This is the main body of a robot joint, 1,000 a year, used dry indoors; from its front face (z = 0) it bolts to a frame by eight M3 on a 75 mm circle and carries a 63 mm gear ring by eight M3 and two 3 mm dowels on 57 mm, with 75 N m peak on the dowels. Inside sit two 50.96 mm gear pilots, the rear one ending at z = 18.1 and held by six M2 on 47 mm from behind, a 21 mm rotor bearing at z = 20.2 to 27.2 with a snap ring in front, and a keyed stator of 60 mm bore at z = 17 to 25, with a thermistor on the front of its winding that reaches z = 13.7. An 87.2 mm rotor turns round the stator, an 88.3 mm plate rim closes the rear at z = 34.7 with M3 on 94 mm, and 1.6 mm leads climb past the rotor at x = 46.2 behind an 8.6 mm wide guard with 1.7 mm side beads at x = 45.6.

Both gear pilots and the rotor bearing must share one axis, so I turn their bores in one chucking from solid 6061-T6, then mill the motor side and posts and anodise it black. One 51 mm bore takes both pilots. A 2 mm web closes it and carries the bearing's seat; a lip behind and a snap ring in front locate the bearing.

The stator sits on a 59.94 mm boss, 2.5 mm thick, with a round groove for its key. The case is bored to 88.2 mm, which leaves 0.5 mm round the rotor and a 1.4 mm wall. That wall has no room for leads, so a bulge holds a channel 9 mm wide, reaching x = 47.2, with a 2 mm groove at each side for the guard's beads.

Posts and ribs put metal only where the M3 threads need it. Each dowel takes 75 / (2 × 0.0285) = 1.3 kN, about 100 MPa on the aluminium.

The part in FreeCAD (millimetres):

```python
"""Housing."""

import math

import FreeCAD as App
import Part
from FreeCAD import Vector

LEAD = 0.3  # lead-in chamfer
BREAK = 0.2  # broken edge
PRESS = 0.02  # interference of a dowel in its hole
GLUE = 0.06  # bond gap, on diameter
BOND = 0.03  # play of a bearing's ring that is set in retaining compound
PITCH = {2: 0.4, 3: 0.5, 4: 0.7}  # ISO metric coarse
CLEAR = {2: 2.4, 3: 3.4, 4: 4.5}  # ISO 273 medium
DRILL_POINT = 140
STATIONS, FIRST_STATION = 8, 22.5  # ribs, posts and the gear ring's screws
HUB_BEARING = (12, 21, 7)  # 3801-2RS, two rows of balls in angular contact: bore, outside, width
HUB_LIP_D = 18.6
HUB_SEAT_D = HUB_BEARING[1] + BOND
BORE_RING = (18.3, 21.8, 1.2)  # snap ring SB 21: inside, groove, thickness
RING_PLAY = 0.06  # of a snap ring in its groove
RETAINER_PCD = 57
RING_SPIGOT_D = 51
FIRST_RING_PCD = 47
FIRST_RING_SCREWS = 6
LOCK_PIN_D = 3
LOCK_PIN_SUNK = 5
LOCK_PIN_DRILLED = 7
LOCK_PIN_HOLE = LOCK_PIN_D - PRESS
NECK_D, NECK_H, NECK_FILLET = 63.6, 11.7, 3.2
POST_PCD, POST_REACH, POST_W, POST_TIP, POST_FLANK, POST_CORNER = 75, 40.5, 7.4, 4, 25, 0.6
POST_TAP, NECK_TAP, RIB_TAP = (3, 7, 9), (3, 7, 9), (3, 8, 10)  # thread, its depth, depth drilled
CASE_D, CASE_H = 91, 23
RIB_PCD, RIB_D, RIB_FILLET = 94, 5.2, 3.2
BULGE_X, BULGE_W, BULGE_FLANK, BULGE_CORNER = 48.5, 10.8, 25, 2
CASE_BORE, FRONT_WALL = 88.2, 2
PLATE_SEAT_D = 88.4
PLATE_SEAT_L = 3
CHANNEL_FROM, CHANNEL_X, CHANNEL_W, CHANNEL_CORNER = 32, 47.2, 9, 2.6  # the leads' way past the rotor
TROUGH = 0.6  # its depth in the floor, under thermistor and leads
GROOVE_D, GROOVE_L, GROOVE_X = 2, 16, 45.6  # one at each side of the channel takes the lead guard
GEAR_ROOM, WEB_T = 18.1, 2
BOSS_BORE, BOSS_SHOULDER_D = 55, 62.4
BEARING_HUB_D, HUB_SUNK, HUB_LIP = 26, 2.1, 0.6  # the rotor's bearing lies so far behind the gear room
STATOR_SEAT = 17  # from the posts' face
KEY_D, KEY_R = 5.2, 31.6  # round groove that clocks the stator
HOUSING_H = NECK_H + CASE_H
CHANNEL_FLOOR = NECK_H + FRONT_WALL - TROUGH
HUB_TOP = GEAR_ROOM + HUB_SUNK + HUB_BEARING[2] + HUB_LIP
GROOVES = [(GROOVE_X, side * CHANNEL_W / 2) for side in (-1, 1)]
STATOR_BORE = 60
STACK = 8
SMALL_THREAD = 2  # of the screws that hold the rear gear pilot


def point_depth(d):
    return d / 2 / math.tan(math.radians(DRILL_POINT / 2))


BORE_GROOVE = (GEAR_ROOM + HUB_SUNK - BORE_RING[2] - RING_PLAY, GEAR_ROOM + HUB_SUNK)
HOUSING_BORE = [(RING_SPIGOT_D, 0, 2 * LEAD), (RING_SPIGOT_D, GEAR_ROOM), (HUB_SEAT_D, GEAR_ROOM, LEAD), (HUB_SEAT_D, HUB_TOP - HUB_LIP),
                (HUB_LIP_D, HUB_TOP - HUB_LIP), (HUB_LIP_D, HUB_TOP, BREAK)]
MOTOR_ROOM = [(BEARING_HUB_D, HUB_TOP), (BEARING_HUB_D, GEAR_ROOM + WEB_T), (BOSS_BORE, GEAR_ROOM + WEB_T), (BOSS_BORE, STATOR_SEAT + STACK),
              (STATOR_BORE - GLUE, STATOR_SEAT + STACK, LEAD), (STATOR_BORE - GLUE, STATOR_SEAT), (BOSS_SHOULDER_D, STATOR_SEAT), (BOSS_SHOULDER_D, NECK_H + FRONT_WALL),
              (CASE_BORE, NECK_H + FRONT_WALL), (CASE_BORE, HOUSING_H - PLATE_SEAT_L), (PLATE_SEAT_D, HOUSING_H - PLATE_SEAT_L), (PLATE_SEAT_D, HOUSING_H, LEAD)]


def chamfered(corners):
    """The (radius, z) points of a profile, with its chamfers cut."""
    points, out = [(c[0] / 2, c[1]) for c in corners], []
    for k, (corner, (r, z)) in enumerate(zip(corners, points)):
        if len(corner) < 3:
            out.append((r, z))
            continue
        for r1, z1 in (points[k - 1], points[(k + 1) % len(points)]):
            share = corner[2] / math.hypot(r1 - r, z1 - z)
            out.append((r + (r1 - r) * share, z + (z1 - z) * share))
    return out


def revolved(corners):
    """A closed profile in the XZ plane, revolved about Z."""
    points = [Vector(r, 0, z) for r, z in chamfered(corners)]
    face = Part.Face(Part.makePolygon(points + points[:1]))
    return face.revolve(Vector(0, 0, 0), Vector(0, 0, 1), 360)


def ring(bore, outside, z0, z1):
    return revolved([(bore, z0), (outside, z0), (outside, z1), (bore, z1)])


def blind_hole(d, depth, drill_d, drilled, lead=LEAD):
    """What a spot drill, a drill and a tap or reamer take out, from z = 0 upward."""
    step = [(d, depth), (drill_d, depth)] if drill_d != d else []
    return revolved([(0, 0), (d + 2 * lead, 0), (d, lead), *step, (drill_d, drilled), (0, drilled + point_depth(drill_d))])


def tapped_hole(d, depth, drilled):
    return blind_hole(d, depth, d - PITCH[d], drilled, lead=0.1)


def downward(shape, z):
    """The shape turned to look down from height z."""
    return shape.rotated(Vector(0, 0, 0), Vector(1, 0, 0), 180).translated(Vector(0, 0, z))


def polar(shape, radius, count, start=0):
    """Copies of a shape, evenly spaced on a circle about Z."""
    moved = shape.translated(Vector(radius, 0, 0))
    return [moved.rotated(Vector(0, 0, 0), Vector(0, 0, 1), start + k * 360 / count) for k in range(count)]


# An arc of an outline is (centre, start, end), counterclockwise along the outline.

def arc_edge(centre, start, end):
    """The shorter arc from start to end."""
    direction = ((start + end) * 0.5 - centre).normalize()
    return Part.Arc(start, centre + direction * (start - centre).Length, end).toShape()


def flipped(point):
    return Vector(point.x, -point.y, 0)


def other_side(arcs):
    """The same arcs on the other side of the X axis."""
    return [(flipped(centre), flipped(end), flipped(start)) for centre, start, end in reversed(arcs)]


def corner_arc(before, corner, after, radius):
    """Rounds the corner between two straight lines."""
    u, v = (before - corner).normalize(), (after - corner).normalize()
    half = u.getAngle(v) / 2
    reach = radius / math.tan(half)
    return corner + (u + v).normalize() * (radius / math.sin(half)), corner + u * reach, corner + v * reach


def root_arc(tip, root, circle_r, radius):
    """Fillet between a flank, which runs from tip to root, and a circle about the origin."""
    along = (tip - root).normalize()
    normal = Vector(-along.y, along.x, 0)
    off = normal.dot(tip) + radius
    centre = normal * off + along * math.sqrt((circle_r + radius) ** 2 - off ** 2)
    return centre, centre - normal * radius, centre * (circle_r / (circle_r + radius))


def turned(arcs, angle):
    rotation = App.Rotation(Vector(0, 0, 1), angle)
    return [tuple(rotation.multVec(point) for point in arc) for arc in arcs]


def outline_face(lobes):
    """A circle about the origin with lobes that stand out from it."""
    edges = []
    for k, lobe in enumerate(lobes):
        last = lobes[k - 1][-1][2]
        edges.append(arc_edge(Vector(0, 0, 0), last, lobe[0][1]))
        last = lobe[0][1]
        for centre, start, end in lobe:
            if (start - last).Length > 1e-6:
                edges.append(Part.LineSegment(last, start).toShape())
            edges.append(arc_edge(centre, start, end))
            last = end
    return Part.Face(Part.Wire(edges))


def case_outline():
    """The motor case with its ribs and bulge; the rear plate has the same."""
    case_r, rib_r = CASE_D / 2, RIB_D / 2
    rib_centre = Vector(RIB_PCD / 2, 0, 0)
    reach = case_r + RIB_FILLET
    x = (reach ** 2 + rib_centre.x ** 2 - (rib_r + RIB_FILLET) ** 2) / (2 * rib_centre.x)
    centre = Vector(x, math.sqrt(reach ** 2 - x ** 2), 0)
    on_rib = rib_centre + (centre - rib_centre) * (rib_r / (rib_r + RIB_FILLET))
    side = [(centre, on_rib, centre * (case_r / reach))]
    rib = other_side(side) + [(rib_centre, flipped(on_rib), on_rib)] + side

    tip = Vector(BULGE_X, BULGE_W / 2, 0)
    root_x = CASE_BORE / 2
    root = Vector(root_x, BULGE_W / 2 + (BULGE_X - root_x) * math.tan(math.radians(BULGE_FLANK)), 0)
    side = [corner_arc(flipped(tip), tip, root, BULGE_CORNER), root_arc(tip, root, case_r, RIB_FILLET)]
    bulge = other_side(side) + side
    return outline_face([bulge] + [turned(rib, FIRST_STATION + k * 360 / STATIONS) for k in range(STATIONS)])


def neck_outline():
    """The neck with its posts, which stand out square and then taper."""
    tip = Vector(POST_REACH, POST_TIP / 2, 0)
    shoulder = Vector(POST_REACH - (POST_W - POST_TIP) / 2 / math.tan(math.radians(POST_FLANK)), POST_W / 2, 0)
    root = Vector(RETAINER_PCD / 2, POST_W / 2, 0)
    side = [corner_arc(flipped(tip), tip, shoulder, POST_CORNER),
            corner_arc(tip, shoulder, root, POST_CORNER),
            root_arc(shoulder, root, NECK_D / 2, NECK_FILLET)]
    post = other_side(side) + side
    return outline_face([turned(post, FIRST_STATION + k * 360 / STATIONS) for k in range(STATIONS)])


def lead_channel():
    channel = Part.makeBox(CHANNEL_X - CHANNEL_FROM, CHANNEL_W, CASE_H, Vector(CHANNEL_FROM, -CHANNEL_W / 2, CHANNEL_FLOOR))
    return channel.makeFillet(CHANNEL_CORNER, [e for e in channel.Edges if e.BoundBox.ZLength > CASE_H / 2])


neck = neck_outline().extrude(Vector(0, 0, NECK_H))
case = case_outline().translated(Vector(0, 0, NECK_H)).extrude(Vector(0, 0, CASE_H))
housing = neck.fuse(case).removeSplitter()
levels = [f for f in housing.Faces if f.BoundBox.ZLength < 0.001]
housing = housing.makeChamfer(BREAK, [edge for level in levels for edge in level.OuterWire.Edges])
housing = housing.common(revolved([*HOUSING_BORE, *MOTOR_ROOM, (2 * CASE_D, HOUSING_H), (2 * CASE_D, 0)]))
housing = housing.cut(ring(BORE_RING[0], BORE_RING[1], *BORE_GROOVE))
housing = housing.cut(lead_channel()).removeSplitter()
groove = downward(blind_hole(GROOVE_D, GROOVE_L - 1, GROOVE_D, GROOVE_L), HOUSING_H)
housing = housing.cut([groove.translated(Vector(x, y, 0)) for x, y in GROOVES])
housing = housing.cut(Part.makeCylinder(KEY_D / 2, STACK, Vector(KEY_R, 0, STATOR_SEAT)))  # key groove
housing = housing.removeSplitter()
housing = housing.cut(polar(tapped_hole(*POST_TAP), POST_PCD / 2, STATIONS, FIRST_STATION))
housing = housing.cut(polar(tapped_hole(*NECK_TAP), RETAINER_PCD / 2, STATIONS, FIRST_STATION))
lock_pin_hole = blind_hole(LOCK_PIN_HOLE, LOCK_PIN_SUNK + 1, LOCK_PIN_D - 0.1, LOCK_PIN_DRILLED)
housing = housing.cut(polar(lock_pin_hole, RETAINER_PCD / 2, 2))
screw_hole = Part.makeCylinder(CLEAR[SMALL_THREAD] / 2, HOUSING_H)
housing = housing.cut(polar(screw_hole, FIRST_RING_PCD / 2, FIRST_RING_SCREWS))
housing = housing.cut(polar(downward(tapped_hole(*RIB_TAP), HOUSING_H), RIB_PCD / 2, STATIONS, FIRST_STATION))

result = housing.removeSplitter()
Part.show(result)
```
